The upright of a robot's body frame is yours. Four stand at the corners of a 230 × 160 mm rectangle, between a deck plate at z = 0 and a shoulder plate whose underside lies at z = 1,025. Each plate has a 5.5 mm hole on the post's centre.

Horizontal rails, 20 mm square, butt against the posts. Their centres lie at z = 154, 364 and 714 across the robot, and at 134, 344 and 694 along it. Each rail's end has an M5 screw on its centre, which must be tightened after the rail is in place. Plates and covers also fix to the posts, at heights that may change later.

The worst push is 100 N sideways, 920 mm up. Dry indoor use, out of sight; twenty a year.

The push makes 92 N m. Shared by two posts a side, 230 mm apart, that is about 200 N along each, which is small for a section of this size. The frame has no diagonals, so the push also bends the posts, and that is the greater load. Even with no help from the rails, each of the four would take 25 N at 920 mm, or 23 N m. On a section modulus of about 720 mm³ that makes 32 MPa, where extruded 6063-T6 yields at about 170 MPa. What decides the choice is how things attach. A 20 × 20 aluminium extrusion with 6 mm slots takes nuts at any height on all four faces, so plates and covers can move without new holes. Square tube would need every hole fixed in advance.

The post is sawn to 1,025 mm. Its 4.2 mm core is the tapping size for M5, so both ends are threaded 14 mm deep for the plate screws.

The rail screws sit inside the post's slots, where no key could reach them from the side. Six 5.5 mm cross holes, three in each direction at the rails' centres, let a key through from the far face.

CAD program (OpenSCAD, mm):

```openscad
// Frame post.
// A key reaches each rail's screw through a cross hole.

$fn = 96;
eps = 0.01;

CLEAR_5 = 5.5;  // clearance hole for M5, ISO 273
DECK_Z = 277;
DECK_T = 5;
DECK_TOP = DECK_Z + DECK_T;
BAR = 20;
BAR_CORE = 4.2;
BAR_R = 1;
BAR_SLOT = [[3.1, 10], [3.1, 8.2], [5.5, 8.2], [5.5, 6.5], [2.9, 3.9]];  // half of one slot
BAR_TAP = 14;
HEM_Z = 312;
WAIST_Z = 1012;
CLOTH_T = 1;
SKIRT_ROWS = [
    [228, -268, 268, 163], [211, -256, 248, 140], [192, -242, 239, 112],
    [175, -221, 234, 89], [165, -192, 231, 71], [161, -156, 226, 57],
    [159, -126, 222, 45], [157, -100, 218, 34], [154, -77, 214, 24],
    [151, -58, 211, 15], [148, -44, 208, 9]
];
SKIRT_STEP = (WAIST_Z - HEM_Z) / (len(SKIRT_ROWS) - 1);
RIB_ROWS = [2, 5, 10];
RIB_T = 5;
RIB_Z = [for (row = RIB_ROWS) HEM_Z + row * SKIRT_STEP - CLOTH_T - RIB_T];
CROSS_RAIL_Z = [for (z = RIB_Z) z - BAR / 2];
SIDE_RAIL_Z = [for (z = RIB_Z) z - 3 * BAR / 2];
JOINT_PLATE_T = 5;
HUB_TOP = 44;
HEAD_Z = 1356;
POST_TOP = HEAD_Z - HUB_TOP - JOINT_PLATE_T;
POST_L = POST_TOP - DECK_TOP;

// The corners of the extrusion's section.
function bar_outline() =
    let (
        edge = BAR / 2,
        quarter = concat(
            [[edge - BAR_R, edge]],
            BAR_SLOT,
            [for (i = [len(BAR_SLOT) - 1 : -1 : 0]) [-BAR_SLOT[i][0], BAR_SLOT[i][1]]],
            [[BAR_R - edge, edge]]
        )
    )
    [for (a = [0 : 90 : 270], q = quarter)
        [q[0] * cos(a) - q[1] * sin(a), q[0] * sin(a) + q[1] * cos(a)]];

// A length of extrusion along z, tapped M5 at both ends.
module bar(length) {
    difference() {
        linear_extrude(length)
            difference() {
                polygon(bar_outline());
                circle(d = BAR_CORE);
            }
        translate([0, 0, -eps])
            cylinder(d = 5, h = BAR_TAP + eps);
        translate([0, 0, length - BAR_TAP])
            cylinder(d = 5, h = BAR_TAP + eps);
    }
}

module frame_post() {
    difference() {
        bar(POST_L);
        for (z = CROSS_RAIL_Z)
            translate([0, 0, z - DECK_TOP])
                rotate([0, 90, 0])
                    cylinder(d = CLEAR_5, h = 2 * BAR, center = true);
        for (z = SIDE_RAIL_Z)
            translate([0, 0, z - DECK_TOP])
                rotate([90, 0, 0])
                    cylinder(d = CLEAR_5, h = 2 * BAR, center = true);
    }
}

frame_post();
```
